A tool changer's gearbox is belt-driven by a 0.75 kW brake motor standing upright on its end face. Design the seat between them. Datum: motor axis at that face; x toward the machine's mounting plate, y toward the input shaft, z up.

- Motor: flange 160 mm across, register 110, four M8 screws on 130 at 45° to x; shaft 19 x 40, pointing down.
- Motor pulley: 83 mm across, z = 49.5 to 84.5.
- Input shaft: x = -25, y = 84.5. Around it are a flanged sleeve 80 mm across, up to z = 29, and a pulley 65 across, z = 31 to 71. Its end screw reaches z = 83 and must stay accessible from above.
- Belt centres: adjustable by at least ±3 mm.
- Gearbox face: M8 threads at (69, 101.5), (68, -71.5), (-57, -71.5).
- Limits: mounting plate at x = 80; bearing carrier below y = -95.5.
- Load: motor weight, belt pre-tension and about 257 N peak belt pull (6.8 N m at the input shaft before losses / 0.8 for the worm pair's efficiency / 0.0331 m).
- Indoor use; 300 a year.

The seat must hold the motor at the right height, let the belt out sideways and slide to tension it. A foot, a wall and a motor plate in one sand casting do this. It is cast iron, painted; 300 a year pays for a pattern but not a die-casting tool.

- **Height 95 mm.** The motor shaft ends at z = 55, so 84.5 - 55 = 29.5 mm of it holds the pulley. The 15 mm plate's underside, at z = 80, clears the input pulley by 9 mm.
- **Open corner.** Foot and wall are open around the input flange. A notch right through the plate exposes the pulley's end screw.
- **Eight-sided wall, about 10.5 mm thick.** Its cut corners leave the three foot screws outside, within reach of a key.
- **Cored slots, 10 x 16 mm.** An M8 screw leaves ±4 mm of slide, about ±3.8 mm between the shafts. The lower two are open-ended, since closing them would leave 0.5 mm of iron.
- **Windows, 32 mm.** One faces a belt run, so its tension can be felt.
- **Machining.** The foot's underside and the motor face are machined flat and parallel, 95 mm apart; the casting needs stock on both. The 110 mm register is turned and the M8 holes are tapped. The wall's outer sides have 1° draft.

The part in CadQuery (millimetres):

```python
"""Motor seat."""

from math import cos, radians, sin, sqrt, tan
import cadquery as cq


def bolt_circle(d, count, start=0):
    return [(d / 2 * cos(a), d / 2 * sin(a)) for a in (radians(start + 360 * k / count) for k in range(count))]


PITCH = {5: 0.8, 6: 1, 8: 1.25, 10: 1.5, 12: 1.75}
TAP_DEEP, DRILL_PAST = {5: 12, 6: 12, 8: 16, 10: 20, 12: 24}, 2  # the drill goes so many pitches deeper
SEAT_H, SEAT_BASE, SEAT_TOP, SEAT_WALL, SEAT_W, SEAT_D = 95, 12, 15, 11, 160, 184
SEAT_FOOT, SEAT_LOW, SEAT_HIGH = -80, -76, 119  # lower edge of the foot, of the wall; upper edge of both
SEAT_CORNER, SEAT_ROUND, SEAT_FILLET = 46, 15, 3
SEAT_MOUTH = [(-90, 1), (-50, 38), (8, 38), (17, 80), (-90, 80)]  # foot and wall are open toward the input pulley
SEAT_NOTCH = (19, 67)  # the corner of what is left out right through, for the pulley and its screw
SEAT_WINDOWS, SEAT_WINDOW_D = [(54, 92, 57), (-51, -50, 57)], 32
MOTOR_SPIGOT, MOTOR_BOLTS = 110, bolt_circle(130, 4, 45)  # FF130 flange: IEC 71 B5, or frame 80 with the reduced one
SEAT_SCREWS, SEAT_SLOT = [(69, 101.5), (68, -71.5), (-57, -71.5)], (16, 10)  # the seat goes on with motor and belt, and slides to tension it


def tapped(body, points, d):
    depth = TAP_DEEP[d]
    return (
        body.pushPoints(points).hole(d, depth)
        .pushPoints(points).hole(d - PITCH[d], depth + DRILL_PAST * PITCH[d])
    )


def wall_outline(inset=0):
    """The eight-sided outline of the wall, or a line that runs inside it."""
    return (
        cq.Sketch()
        .push([(0, (SEAT_LOW + SEAT_HIGH + 0.2) / 2)])
        .rect(SEAT_W + 0.4 - 2 * inset, SEAT_HIGH - SEAT_LOW + 0.2 - 2 * inset)
        .reset()
        .vertices()
        .chamfer(SEAT_CORNER - inset * (2 - sqrt(2)))
        .reset()
        .vertices()
        .fillet(SEAT_ROUND - inset)
        .reset()
    )


def seat_casting():
    """Foot, wall and motor plate are flush at the sides; only their corners stand out."""
    under = SEAT_H - SEAT_TOP
    sole = cq.Workplane("XY", origin=(0, 0, -4))
    casting = sole.placeSketch(wall_outline()).extrude(SEAT_H + 4, taper=1)

    draft = tan(radians(1))
    foot = cq.Solid.makeCone(SEAT_D - (SEAT_BASE + 4) * draft, SEAT_D, SEAT_BASE + 4, cq.Vector(0, 0, -4))
    plate = cq.Solid.makeCone(SEAT_D / 2, SEAT_D / 2 - SEAT_TOP * draft, SEAT_TOP, cq.Vector(0, 0, under))
    for z, disc in ((SEAT_BASE, foot), (under, plate)):
        level = cq.selectors.BoxSelector(
            (-2 * SEAT_D, -2 * SEAT_D, z - 0.1), (2 * SEAT_D, 2 * SEAT_D, z + 0.1), boundingbox=True
        )
        casting = (
            casting.union(disc)
            .edges(level)
            .filter(lambda e: e.geomType() != "CIRCLE" or e.radius() < SEAT_D / 2 - 1)  # the rims stay sharp
            .fillet(SEAT_FILLET)
        )

    sides = cq.Sketch().rect(SEAT_W, 2 * SEAT_HIGH).vertices().fillet(5).reset()
    casting = casting.intersect(sole.placeSketch(sides).extrude(SEAT_H + 10, taper=1))
    casting = casting.cut(sole.box(2 * SEAT_D, 2 * SEAT_D, 4, centered=(True, True, False)))
    casting = casting.cut(
        cq.Workplane("XY", origin=(0, SEAT_FOOT - SEAT_D / 2, 0)).box(SEAT_D, SEAT_D, SEAT_H)
    )

    room = (
        cq.Workplane("XY", origin=(0, 0, SEAT_BASE))
        .placeSketch(wall_outline(SEAT_WALL))
        .extrude(under - SEAT_BASE, taper=1)
        .faces("|Z")
        .edges()
        .fillet(2.5)
    )
    for x, y in MOTOR_BOLTS[2:]:  # bosses where the motor's screws meet the wall
        room = room.cut(cq.Solid.makeCone(8.5, 9, 10, cq.Vector(x, y, under - 10)))
    casting = casting.cut(room)

    mouth = cq.Sketch().polygon([*SEAT_MOUTH, SEAT_MOUTH[0]]).vertices().fillet(5).reset()
    casting = casting.cut(sole.placeSketch(mouth).extrude(under + 4))

    notch = (
        cq.Sketch()
        .push([(SEAT_NOTCH[0] - SEAT_W / 2, SEAT_NOTCH[1] + SEAT_W / 2)])
        .rect(SEAT_W, SEAT_W)
        .reset()
        .vertices()
        .fillet(8)
        .reset()
    )
    casting = casting.cut(
        cq.Workplane("XY", origin=(0, 0, SEAT_H + 4)).placeSketch(notch).extrude(-(SEAT_H + 8), taper=1)
    )

    for points in (SEAT_SCREWS, [(x, SEAT_FOOT) for x, _ in SEAT_SCREWS[1:]]):  # cored slots; the lower two are open
        casting = casting.cut(
            cq.Workplane("XY").pushPoints(points).slot2D(*SEAT_SLOT, 90).extrude(SEAT_BASE, both=True)
        )

    for at in SEAT_WINDOWS:  # to feel the belt's tension
        casting = casting.cut(
            cq.Workplane(cq.Plane(at, (0, 0, 1), (1, 1, 0)))
            .circle(SEAT_WINDOW_D / 2)
            .extrude(SEAT_WALL, both=True)
        )
    return casting


seat = (
    seat_casting()
    .copyWorkplane(cq.Workplane("XY", origin=(0, 0, SEAT_H)))
    .hole(MOTOR_SPIGOT, SEAT_TOP + 1)
)
seat = tapped(seat, MOTOR_BOLTS, 8)

result = seat
```
